- A push rod that lets a clamp move only while the box's cover is open.
- Datum (mm): the box's mounting face, z 0, on the rod's axis. Positions are for the shut cover.
- Cover: a post presses the rod's top at z 67. When it opens, the rod rises 23.
- Coil spring, 9.6 outside and 8 inside, from z 19 to 37: 14 N shut, 6 N raised.
- Guide bore: 11.2 at z 65, 10.4 at z 18. Below it an O-ring for a 5 mm rod, then a 5.4 bore.
- Clamp plate: z 5.85 to 11.85, with a 5.6 hole that runs into a 3.3 slot. Shut, the rod fills the hole; raised, it must pass the slot.
- Keeper: underside z 2.7, hole 5.4. An E-clip for a 4 mm groove stops the rod under it.
- Free space below, to z −25.
- 40,000 a year.

The rod needs two diameters at the clamp. Shut, its 5 mm shank fills the hole and leaves 0.3 mm of play all round. Raised by 23 mm, a 2.8 mm neck lies there instead and passes the slot. The neck is 7 mm long for a 6 mm plate, so it spans the plate with 0.35 mm below and 0.65 above.

If the clamp is open, the shank's shoulder cannot enter the slot. The rod then stays up and holds the cover open.

A 10 mm collar at z 37 takes the spring. Above it, the stem is a cross of 2.2 mm ribs between two discs, which keeps the walls thin and still guides in the bore. The E-clip's groove comes to the keeper's underside exactly at the end of the stroke.

PA6-GF30 is stiff enough for a slender rod. It is injection moulded lying down, so the shank that runs in the O-ring has no draft. But the mould's parting line then runs along that shank, where flash or a step would leak and wear the ring: both must stay under 0.05 mm from z −8 to 18.

The stem's upright rib and the discs' flat faces lie along the mould's pull, and would drag in it without draft. They have 0.5°, which takes under 0.05 mm a side: the rib thins from 2.2 mm at its root to 2.13 at its edges. The discs thin away from the parting line, where the top still stands at z 67 and the spring's seat at z 37.

The model, in FreeCAD:

```python
"""Interlock slider. At 15 degrees of the cover, its spring has brought its neck into the clamp's keyhole."""

import FreeCAD as App
import Part
from FreeCAD import Vector

BACK = 12
WALL = 3
FLOOR = BACK + WALL
CLAMP_T = 6
CLAMP_PLAY = 0.15  # above and below its plate
CLAMP_Z = BACK - CLAMP_PLAY
KEEPER_Z = CLAMP_Z - CLAMP_T - CLAMP_PLAY
KEEPER_T = 3
LOCK_D = 5
LOCK_NECK = 2.8
LOCK_STEM = 10
LOCK_TRAVEL = 23
LOCK_TOP = 67
LOCK_BOSS = FLOOR + 3
LOCK_WASHER = 1
LOCK_SHOULDER, LOCK_GROOVE = BACK + 0.5 - LOCK_TRAVEL, KEEPER_Z - KEEPER_T - LOCK_TRAVEL
LOCK_FITTED = 18
LOCK_COLLAR = LOCK_BOSS + LOCK_WASHER + LOCK_FITTED
DRAFT = 0.00873  # 0.5 degrees, as a slope; the mould parts at y 0 and pulls along Y

r, neck, foot, tip = LOCK_D / 2, LOCK_NECK / 2, LOCK_GROOVE + KEEPER_T - 0.2, LOCK_GROOVE - 3
profile = [(0, tip), (r - 0.6, tip), (r, tip + 1), (r, LOCK_GROOVE - 0.75), (2, LOCK_GROOVE - 0.75), (2, LOCK_GROOVE), (r, LOCK_GROOVE),
           (r, foot - 0.5), (neck, foot), (neck, LOCK_SHOULDER), (r - 0.2, LOCK_SHOULDER), (r, LOCK_SHOULDER + 0.6), (r, LOCK_COLLAR + 1),
           (0, LOCK_COLLAR + 1), (0, tip)]
wire = Part.makePolygon([Vector(x, 0, z) for x, z in profile])
slider = Part.Face(wire).revolve(Vector(0, 0, 0), Vector(0, 0, 1), 360)

# stem, with draft on its end faces
reach = LOCK_STEM  # well past its outside
fall = DRAFT * reach
ends = [(0, LOCK_COLLAR), (reach, LOCK_COLLAR + fall), (reach, LOCK_TOP - fall), (0, LOCK_TOP),
        (-reach, LOCK_TOP - fall), (-reach, LOCK_COLLAR + fall), (0, LOCK_COLLAR)]
block = Part.Face(Part.makePolygon([Vector(-reach, y, z) for y, z in ends])).extrude(Vector(2 * reach, 0, 0))
stem = Part.makeCylinder(LOCK_STEM / 2, LOCK_TOP - LOCK_COLLAR + 2, Vector(0, 0, LOCK_COLLAR - 1)).common(block)
slider = slider.fuse(stem)

# pockets that leave the cross of ribs; they widen along the pull
pocket = Part.makeWedge(1.1, 1.1, LOCK_COLLAR + 2, LOCK_COLLAR + 2 - fall, 1.1 - fall,
                        1.1 + reach, 1.1 + reach, LOCK_TOP - 2, LOCK_TOP - 2 + fall, 1.1 + reach)
opposite = pocket.mirror(Vector(0, 0, 0), Vector(1, 0, 0))
for angle in (0, 180):
    for room in (pocket, opposite):
        slider = slider.cut(room.rotated(Vector(0, 0, 0), Vector(0, 0, 1), angle))

result = slider
Part.show(result)
```
